A hand-turned screw shifts the load of an engine leveler. It runs in two greased loops of 16 mm bore, each 25 mm wide, centred 184 mm either side of its middle. A nut with a 15 × 6 mm, 30° stub trapezoid thread travels between them and has to be screwed on from one end. At the crank end an M12 nut, 20.5 mm deep to the outer face of its hexagon, tightens on a shoulder 196.7 mm from the middle. At the far end come a sleeve of 15.25 mm bore from 196.7 to 207.7 mm, then an M12 nut 18.5 mm deep that is adjusted for play. A 4 mm cross pin locks each nut. Thrust is 2.9 kN, torque 10 N m, and the travelling nut also pushes sideways with 350 N. Yearly need: 10,000.

Bending governs, not thrust. 350 N in the middle of a 368 mm span gives 32 N m, about 190 MPa on the 12 mm root; the thrust adds only 26 MPa. I use 42CrMo4 bar sold tempered, since a slender screw would warp in a quench. It is turned, and the long thread is cut with a travelling steady.

The thread runs out openly at the far end, through loop and sleeve, so the travelling nut can go on there. At the crank end it stops in a 9 mm wide groove that lies inside the loop, followed by a plain 15 mm journal.

Both ends step down to M12 with a 9.6 mm relief, so the crank nut can seat hard on its shoulder. The far shoulder lies 2 mm short of its nut, which leaves room to set the play. The 4 mm cross holes are drilled together with the nuts.

CAD program (build123d, mm):

```python
"""Lead screw."""

from math import radians, tan
from build123d import *

UP = (Align.CENTER, Align.CENTER, Align.MIN)
DOWN = (Align.CENTER, Align.CENTER, Align.MAX)
BRACKET_X = 184
STRAP_W = 25
SCREW_D = 15
ROOT_D = 12
LEAD = 6
THREAD_ANGLE = 30
ROOT_W = 2.8
RUNOUT_X, RUNOUT_D, RUNOUT_W = 180, 11.8, 9  # in the loop at the crank end
THREAD_CHAMFER = (SCREW_D - RUNOUT_D) / 2
END_D = 12
RELIEF_D = 9.6
RELIEF_W = 3.5
END_CHAMFER = 1.2
SLEEVE_L = 11
END_PLAY = 0.4
END_ADJUST = 2
HEX_L = 17
ROLL_PIN_D = 4
COLLAR_L = {"crank": 3.5, "far": 1.5}
PIN_TILT = {"crank": 30, "far": 15}
THRUST_X = BRACKET_X + (STRAP_W + END_PLAY) / 2
NUT_SEAT = {"crank": THRUST_X, "far": THRUST_X + SLEEVE_L}
SHOULDER = {"crank": NUT_SEAT["crank"], "far": NUT_SEAT["far"] - END_ADJUST}
TIP = {end: NUT_SEAT[end] + COLLAR_L[end] + HEX_L for end in NUT_SEAT}


def thread_turns(floor_d, mouth_d, floor_w, length, phase=0):
    """The trapezoid groove along z, turn by turn, over a length that is centred on the origin."""
    mouth_w = floor_w + abs(mouth_d - floor_d) * tan(radians(THREAD_ANGLE / 2))
    with BuildPart() as turn:
        with BuildLine() as path:
            Helix(LEAD, LEAD, floor_d / 2)
        with BuildSketch(Plane.XZ):
            Polygon((floor_d / 2, -floor_w / 2), (mouth_d / 2, -mouth_w / 2),
                    (mouth_d / 2, mouth_w / 2), (floor_d / 2, floor_w / 2), align=None)
        sweep(path=path.wire(), is_frenet=True)
    count = round(length / LEAD / 2) + 1
    return [Pos(0, 0, (i + phase) * LEAD) * turn.part for i in range(-count, count - (phase > 0))]


def screw_end(end):
    """The nut's seat at that end of the screw: z points outward, y along the roll pin."""
    return Rot(0, 0, -PIN_TILT[end]) * Rot(0, 180 * (end == "crank"), 0) * Pos(0, 0, NUT_SEAT[end])


def pin_place(end):
    return Pos(0, 0, COLLAR_L[end] + HEX_L / 2) * Rot(90, 0, 0)


def stud_profile(end):
    """Radius and distance from the middle, from the shoulder to the tip."""
    shoulder, tip = SHOULDER[end], TIP[end]
    return [(0, shoulder), (RELIEF_D / 2, shoulder), (RELIEF_D / 2, shoulder + RELIEF_W), (END_D / 2, shoulder + RELIEF_W),
            (END_D / 2, tip - END_CHAMFER), (END_D / 2 - END_CHAMFER, tip), (0, tip)]


groove = thread_turns(ROOT_D, SCREW_D + 1, ROOT_W, 2 * SHOULDER["far"])
with BuildPart() as screw:
    with Locations((0, 0, -RUNOUT_X)):
        Cylinder(SCREW_D / 2, RUNOUT_X + SHOULDER["far"], align=UP)
    chamfer(screw.edges().filter_by(GeomType.CIRCLE), THREAD_CHAMFER)
    add(groove, mode=Mode.SUBTRACT)
    with Locations((0, 0, -RUNOUT_X)):
        Cylinder(RUNOUT_D / 2, RUNOUT_W, align=DOWN)
    with Locations((0, 0, -SHOULDER["crank"])):  # the journal, whose shoulder seats the crank nut
        Cylinder(SCREW_D / 2, SHOULDER["crank"] - RUNOUT_X - RUNOUT_W, align=UP)
    with BuildSketch(Plane.XZ):
        Polygon(*stud_profile("far"), align=None)
        Polygon(*[(r, -z) for r, z in reversed(stud_profile("crank"))], align=None)
    revolve(axis=Axis.Z)
    with Locations(*[screw_end(end) * pin_place(end) for end in TIP]):
        Cylinder(ROLL_PIN_D / 2, SCREW_D, mode=Mode.SUBTRACT)

result = screw.part
```
